Each power module slides into a metal bay, and its cover must stay electrically bonded to the bay's roof. This small contact does that; there are two per module, so 600,000 a year.

- The cover is 0.8 thick and has two slots for each contact, 4.8 across the sliding direction and 1.4 along it, 9.5 apart between centres.
- The roof lies up to 1.5 above the cover and may press the contact almost flat.
- The module slides along the line of the slots, both ways, so nothing may snag.
- Under the cover, 12 mm is free each way from the midpoint between the slots. An insulating film lies close below.
- No screw, solder or tool at assembly.
- Air at 5 to 50 °C, dry.

An arch of springy strip needs no other fastener: its legs rise through the slots and its feet stay under the cover. Phosphor bronze conducts and springs well, and at 0.05 thick it can be pressed almost flat by hand forces. It is made in a progressive die.

The strip is 4 wide, so it has 0.4 of play on each side in its slots. The crown stands 1.8 above the cover, which leaves 0.3 of squeeze when the roof is at its highest.

The legs slope at 45 degrees and bear on the slots' inner edges. With the rounded crown, of about 5.6 radius, they form a ramp in both sliding directions.

The feet end 7.6 from the middle, about 2.1 beyond the slots' outer edges. They hold the clip in, yet are free to slide outward as the arch is pressed down. The foot bends have a 0.6 inside radius, twelve times the thickness.

The model, in FreeCAD:

```python
"""Earthing clip. An arch that rises through two slots; its feet slide under the cover as it is pressed flat."""

from math import cos, radians, sin, tan
import FreeCAD as App
import Part
from FreeCAD import Vector

T = 0.8  # sheet
CLIP_W = 4
CLIP_T = 0.05
CLIP_R = 0.6
CLIP_RISE = 1.8
CLIP_SLOT = (4.8, 1.4)
CLIP_PITCH = 9.5
CLIP_ANGLE = 45
CLIP_END = 7.6

foot, slope = -T - CLIP_T / 2, radians(CLIP_ANGLE)
knee = (CLIP_PITCH - CLIP_SLOT[1] + CLIP_T / sin(slope)) / 2 - foot / tan(slope)  # the legs bear on the slots' inner edges
apex = foot + knee * tan(slope)
crown = (apex - CLIP_RISE + CLIP_T / 2) / (1 / cos(slope) - 1)

bend = CLIP_R + CLIP_T / 2  # middle radius at the knees
bend_y, bend_z = knee + bend * tan(slope / 2), foot + bend
crown_z = CLIP_RISE - CLIP_T / 2 - crown


def skin(offset):
    """Ends of the lines and arcs, and middles of the arcs, of one face of the strip, from left to right, offset upwards from its middle."""
    r_knee, r_crown = bend - offset, crown + offset
    left = [
        (-CLIP_END, foot + offset),
        (-bend_y, foot + offset),
        (-bend_y + r_knee * sin(slope / 2), bend_z - r_knee * cos(slope / 2)),
        (-bend_y + r_knee * sin(slope), bend_z - r_knee * cos(slope)),
        (-r_crown * sin(slope), crown_z + r_crown * cos(slope)),
    ]
    points = left + [(0, crown_z + r_crown)] + [(-y, z) for y, z in reversed(left)]
    return [Vector(-CLIP_W / 2, y, z) for y, z in points]


def draw(points):
    """Lines and tangent arcs by turns, from the first point on."""
    edges = []
    for i in (1, 4, 7):
        edges.append(Part.LineSegment(points[i - 1], points[i]).toShape())
        edges.append(Part.Arc(points[i], points[i + 1], points[i + 2]).toShape())
    return edges + [Part.LineSegment(points[9], points[10]).toShape()]


top, bottom = skin(CLIP_T / 2), skin(-CLIP_T / 2)[::-1]

outline = draw(top) + [Part.LineSegment(top[-1], bottom[0]).toShape()]
outline += draw(bottom) + [Part.LineSegment(bottom[-1], top[0]).toShape()]

result = Part.Face(Part.Wire(outline)).extrude(Vector(CLIP_W, 0, 0))
Part.show(result)
```
